- The foot of a lift-out tube rack in a glass vacuum vessel; it also centres the rack within 1.5 mm each way.
- Datum: middle of the vessel's floor. The floor is 166 x 74.5 mm, with 6 mm corner radii and a 4 mm radius where the walls rise.
- Three upright posts screw in from above at (-70, 0), (59, -28) and (59, 28). Their M8 x 1 studs are 6 mm long and must not touch the glass.
- A valve head sticks out of the +x wall: 19 mm across, axis at y = -18 and z = 21, its end at x = 73.2. The base has to pass it on the way down.
- Carries the rack with twelve full tubes, about 5 N. Spilled solvent reaches it.
- 1,000 a year.

A flat plate does this, so it is routed from 6.35 mm PP sheet and then tapped. That thickness keeps the 6 mm studs 0.35 mm off the glass, and PP stands short solvent contact.

The outline is 164 x 72 mm with 6 mm corner chamfers. It leaves 1 mm of play at each end and 1.25 mm at each side, so the walls do the centring.

The lower edge has a 3 mm bevel. Without it, the edge would ride up on the floor's 4 mm radius and the plate would not lie flat.

One corner is cut away beyond x = 71 and below y = -5. That clears the valve head by 2.2 mm endways and 3.5 mm sideways, more than the rack's play. The notch's inside corner has a 3.5 mm radius, which a router bit can follow. Between the notch and the nearest post hole 8 mm of plate remains, 5 mm at the bevelled underside.

The part in build123d (millimetres):

```python
"""Rack base."""

from collections import namedtuple
from build123d import *

Stud = namedtuple("Stud", "d pitch neck relief length")
PORT_PITCH = 29.5
SHELF_L, SHELF_W, SHELF_CHAMFER, PLATE_T = 164, 72, 6, 6.35
BASE_BEVEL = 3  # under the base, clear of the floor's radius, so that the walls centre the rack
NOTCH_X, NOTCH_Y, NOTCH_R = 71, -5, 3.5  # one corner of the base is cut away, to pass the valve stem's head
POST_STUD = Stud(8, 1, 6.6, 1.6, 6)  # M8 x 1, as long as the base allows
POSTS = [(-70, 0), (2 * PORT_PITCH, -28), (2 * PORT_PITCH, 28)]  # the pair stands midway between two columns of tubes


def shelf_outline():
    with BuildSketch() as outline:
        Rectangle(SHELF_L, SHELF_W)
        chamfer(outline.vertices(), SHELF_CHAMFER)
    return outline.sketch


def base_outline():
    with BuildSketch() as outline:
        add(shelf_outline())
        with Locations((NOTCH_X, NOTCH_Y)):
            RectangleRounded(SHELF_W, SHELF_W, NOTCH_R, align=(Align.MIN, Align.MAX), mode=Mode.SUBTRACT)
    return outline.sketch


def plate(outline, post_hole):
    with BuildPart() as blank:
        with BuildSketch():
            add(outline)
            with Locations(*POSTS):
                Circle(post_hole / 2, mode=Mode.SUBTRACT)
        extrude(amount=PLATE_T)
    return blank.part


with BuildPart() as base:
    add(plate(base_outline(), POST_STUD.d))
    chamfer(base.faces().sort_by(Axis.Z)[0].outer_wire().edges(), BASE_BEVEL)

result = base.part
```
